Wrist joint housing for a welding robot, 900 a year. The datum is where the drive axis crosses the side port's axis; down is toward the output.

- Output end at -47 mm; port face 52 mm out.
- Gear unit, 70 mm across, with a 4 mm plate behind it, seats at -19.5 mm: eight M3 screws on a 64 mm circle, one in line with the port.
- Stator, 50 mm across, from -18 to +2 mm.
- Rear plate: 47 mm pilot, seat at +5 mm, three M3 screws on a 62 mm circle at 60°, 180° and 300° from the port.
- Port spigot: 65.95 mm, 8.5 mm long, eight radial M3 countersunk screws 4.5 mm behind the face, the first 22.5° from the drive axis; a 3 mm guide pin on the output side. A 1 mm band covers the screws.
- Cover plane: tilted 20°, at +36 mm on the axis, high over the port.
- Seats in line within 0.03 mm.
- Wires run from port to cover.
- Up to 190 N m at the port if the arm is blocked.

A tee with wire passages round its motor would waste most of a solid block, so it is cast in A356 with a sand core, then machined and painted. The barrel is 78 mm across and the port 76 mm, joined by a 7 mm blend.

The bores shrink inward from the output end: 70, 50 and 47 mm. One set-up can cut all three, which keeps gear, motor and rear bearing in line. A 9 mm thick ring takes the gear's M3 threads.

Three 8 mm lugs join the stator's sleeve to the outer wall and carry the rear plate's screws. The pockets between them let the wires pass.

The port has a 66 mm socket under a 74 mm rebate for the band, leaving 4 mm for the countersinks. Before the holes are cut, 190 N m stresses this ring to only about 13 MPa. A slot takes the guide pin, and a groove in the nose marks the joint's zero.

CAD program (CadQuery, mm):

```python
"""Small housing."""

import math
import cadquery as cq

LEAD_IN, EDGE = 0.5, 0.3
PITCH = {3: 0.5, 4: 0.7, 5: 0.8, 6: 1, 8: 1.25}
CLEAR = {3: 3.4, 4: 4.5, 5: 5.5, 6: 6.6, 8: 9}
SUNK_HEAD, SUNK_BY = 2.24, 0.25  # ISO 10642 head as a multiple of d; how far it lies under the face
PIN = 3
CAP_SLANT = 20
RIM = 3
CAST_STOCK, CORE_FILLET = 2, 1.5
GUIDE_SLOT = (PIN + 0.05, 5.5)
ZERO_MARK = (3, 6, 0.8)
PILLAR_ANGLES = (60, 180, 300)

# The module lies along z, its cap up and its output down; its side port leaves along +x at z = 0
barrel, port, wall, blend = 78, 76, 4, 7
nose, port_face, cut, cap_top = 47, 52, 36, 74
pillar_circle = 62
band, band_seat, socket, screw, radial_screws = 1, 9, 66, 3, 8  # coupling
gear, gear_length = 70, 23.5  # size 14 gear unit
gear_circle, gear_screws, gear_start = 64, 8, 0
front_plate, ring, sleeve, lug = 4, 9, 57, 8
stator, stator_top, deck, plate_pilot = 50, 2, 5, 47

rebate = port - 2 * band
gear_back = gear_length - nose
seat = gear_back + front_plate
ring_top = seat + ring
room = barrel - 2 * wall


def upright(z):
    """A workplane at height z; the seams of round walls lie at the back, away from the port."""
    return cq.Workplane(cq.Plane((0, 0, z), (-1, 0, 0), (0, 0, 1)))


def sideways():
    """A workplane across the port's axis."""
    return cq.Workplane(cq.Plane((0, 0, 0), (0, 0, -1), (1, 0, 0)))


def turned(points):
    """A piece turned about z from (radius, z) points."""
    return cq.Workplane("XZ").polyline(points).close().revolve(360, (0, 0, 0), (0, 1, 0))


def tap_drill(d):
    return round(d - PITCH[d], 2)


def drill_depth(d, depth):
    """How deep a blind hole is drilled under a thread of that depth."""
    return depth + 3 * PITCH[d]


def tapped_holes(places, d, depth):
    """Tapped holes that go in against the normal of the workplane, each ending in a drill's point."""
    drill, bottom = tap_drill(d) / 2, drill_depth(d, depth)
    hole = turned([
        (0, 1), (d / 2, 1), (d / 2, -depth), (drill, -depth), (drill, -bottom),
        (0, -bottom - drill / math.tan(math.radians(59))),
    ]).val()
    return places.eachpoint(lambda place: hole.moved(place), True)


# Barrel and side port with the blend between them, both overlong
tee = (
    upright(-barrel - 20).circle(barrel / 2).extrude(2 * barrel + 40)
    .union(sideways().circle(port / 2).extrude(barrel))
    .edges("%BSPLINE").fillet(blend)
)

# The plane on which the cap sits: low at the back, high over the port
slope = math.tan(math.radians(CAP_SLANT))
envelope = (
    cq.Workplane("XZ")
    .polyline([
        (-barrel, -nose), (port_face, -nose),
        (port_face, cut + port_face * slope), (-barrel, cut - barrel * slope),
    ])
    .close().extrude(barrel, both=True)
)
body = tee.intersect(envelope)

# What the sand core leaves open above the gear: three pockets between the stator sleeve's lugs, and the port
height = deck - ring_top
lugs = (
    cq.Workplane("XY", origin=(0, 0, ring_top))
    .polarArray(room / 2, PILLAR_ANGLES[0], 360, len(PILLAR_ANGLES))
    .rect(room / 2, lug).extrude(height)
)
pockets = (
    upright(ring_top).circle(room / 2).circle(sleeve / 2).extrude(height)
    .cut(lugs)
    .edges("|Z").fillet(CORE_FILLET + 0.5)
    .faces("<Z").edges().fillet(CORE_FILLET)
)
port_core = (
    sideways().circle(socket / 2 - CAST_STOCK).extrude(port_face + 20)
    .cut(upright(ring_top + CORE_FILLET + 0.5).circle(barrel / 2).extrude(-nose))
    .cut(lugs.intersect(upright(ring_top).circle(room / 2 + 0.5).extrude(height)))
    .cut(upright(ring_top).circle(room / 2 - 2 * CORE_FILLET).extrude(height))
)
body = body.cut(port_core).cut(pockets)

# Seats of the gear unit, the stator and the rear plate, all bored from the nose
body = body.cut(turned([
    (0, -nose - EDGE),
    (gear / 2 + LEAD_IN + EDGE, -nose - EDGE),
    (gear / 2, -nose + LEAD_IN),
    (gear / 2, seat),
    (stator / 2 + LEAD_IN, seat),
    (stator / 2, seat + LEAD_IN),
    (stator / 2, stator_top),
    (plate_pilot / 2, stator_top),
    (plate_pilot / 2, deck + 1),
    (0, deck + 1),
]))
body = body.cut(upright(deck).circle(barrel / 2 - RIM).extrude(cap_top))

gear_places = (
    cq.Workplane(cq.Plane((0, 0, seat), (1, 0, 0), (0, 0, -1)))
    .polarArray(gear_circle / 2, gear_start, 360, gear_screws)
)
body = body.cut(tapped_holes(gear_places, screw, ring + 1.5))
pillar_places = (
    cq.Workplane("XY", origin=(0, 0, deck))
    .polarArray(pillar_circle / 2, PILLAR_ANGLES[0], 360, len(PILLAR_ANGLES))
)
body = body.cut(tapped_holes(pillar_places, 3, 6))

# The port's seat for the band, its bore for the spigot, its countersunk holes and the slot for the guide pin
band_cut = (
    cq.Workplane("XZ")
    .polyline([
        (port_face - band_seat, rebate / 2), (port_face + 1, rebate / 2),
        (port_face + 1, port / 2 + 6), (port_face - band_seat, port / 2 + 6),
    ])
    .close().revolve(360, (0, 0, 0), (1, 0, 0))
)
depth = band_seat + 0.5
socket_cut = (
    cq.Workplane("XZ")
    .polyline([
        (port_face + EDGE, 0),
        (port_face + EDGE, socket / 2 + LEAD_IN + EDGE),
        (port_face - LEAD_IN, socket / 2),
        (port_face - depth, socket / 2),
        (port_face - depth, 0),
    ])
    .close().revolve(360, (0, 0, 0), (1, 0, 0))
)
body = body.cut(band_cut).cut(socket_cut)

sunk = SUNK_HEAD * screw / 2 + SUNK_BY
clear = CLEAR[screw] / 2
sunk_hole = turned([
    (0, rebate / 2 + EDGE),
    (sunk + EDGE, rebate / 2 + EDGE),
    (clear, rebate / 2 + clear - sunk),
    (clear, socket / 2 - 1),
    (0, socket / 2 - 1),
]).translate((port_face - band_seat / 2, 0, 0))
for k in range(radial_screws):
    body = body.cut(sunk_hole.rotate((0, 0, 0), (1, 0, 0), (k + 0.5) * 360 / radial_screws))

slot_width, slot_depth = GUIDE_SLOT
body = body.cut(
    cq.Workplane("XY")
    .box(slot_depth, slot_width, rebate - socket)
    .translate((port_face - slot_depth / 2, 0, -(socket + rebate) / 4))
)

# To master an axis, a gauge key is laid from this groove into the guide slot of the next link
mark_width, mark_length, mark_depth = ZERO_MARK
body = body.cut(
    cq.Workplane("YZ", origin=(mark_depth - barrel / 2, 0, 1 + mark_length / 2 - nose))
    .slot2D(mark_length, mark_width, 90)
    .extrude(-2 * mark_depth)
)

result = body
```
